When a breaker truck is racked in by hand, its lead screw pushes against a fixed steel beam and turns there, about 20 turns at a time. Provide the wearing face between them. The beam has an 18 mm hole; the screw's neck, 16.95 mm in diameter, passes through it, and 2 mm behind the beam a steel collar of 26 mm turns with the screw. Normal thrust is 900 N. Someone forcing the crank can raise it to 8.4 kN. Grease is renewed only at service, and 1,500 trucks are built a year.

Steel turning on steel could gall under a forced crank, so a bronze washer goes between. The motion is slow and rare; a rolling bearing would only add length.

The outside is 26 mm, like the collar, so that its whole face is used. The bore is 17.2 mm, which centres the washer on the neck rather than in the larger hole in the beam. On the beam's side, the bearing ring is 26 by 18 mm, 276 mm². That is 3.3 MPa in normal racking and 30 MPa with the crank forced, which phosphor bronze takes at this speed.

It is 2 mm thick, laser-cut from sheet and tumbled, since a burr would score the collar. Both faces are plain and alike, so it can't be fitted the wrong way round.

CAD program (build123d, mm):

```python
"""Thrust washer."""

from math import acos, sin, tan
from build123d import *

RIGHT, LEFT, REAR, FRONT, UP, DOWN = (1, 0, 0), (-1, 0, 0), (0, 1, 0), (0, -1, 0), (0, 0, 1), (0, 0, -1)
THRUST_WASHER = (26, 17.2, 2)


def outline(*corners):
    """A face through corners (u, v), or (u, v, radius) where they are rounded."""
    runs = []
    for before, corner, after in zip(corners[-1:] + corners[:-1], corners, corners[1:] + corners[:1]):
        at = Vector(corner[:2])
        if len(corner) < 3:
            runs.append([at])
            continue
        a, b = (Vector(before[:2]) - at).normalized(), (Vector(after[:2]) - at).normalized()
        half, radius = acos(a.dot(b)) / 2, corner[2]
        runs.append([at + a * (radius / tan(half)), at + (a + b).normalized() * (radius / sin(half) - radius), at + b * (radius / tan(half))])
    return contour(*runs)


def contour(*runs):
    """A face through runs of one point, or of three on an arc, with straight lines between them."""
    edges = []
    for run, following in zip(runs, runs[1:] + runs[:1]):
        if len(run) == 3:
            edges.append(Edge.make_three_point_arc(*run))
        if (Vector(run[-1]) - Vector(following[0])).length > 1e-6:
            edges.append(Edge.make_line(run[-1], following[0]))
    face = Face(Wire(edges))
    return face if face.normal_at().Z > 0 else -face


def rect(u0, v0, u1, v1, *radius):
    return outline(*[(u, v, *radius) for u, v in ((u0, v0), (u1, v0), (u1, v1), (u0, v1))])


def turn(axis, profile, mode=Mode.ADD, at=(0, 0, 0)):
    """Revolves a half section, given as a face or as corners (radius, length along the axis)."""
    across, normal, way = {"X": (UP, REAR, RIGHT), "Y": (DOWN, RIGHT, REAR), "Z": (FRONT, LEFT, UP)}[axis]
    face = profile if isinstance(profile, Face) else outline(*profile)
    revolve(Plane(at, across, normal) * face, Axis(at, way), mode=mode)


def ring(outside, bore, start, end):
    return rect(bore / 2, start, outside / 2, end)


def make_tube(outside, bore, length):
    with BuildPart() as part:
        turn("Z", ring(outside, bore, 0, length))
    return part.part


result = make_tube(*THRUST_WASHER)
```
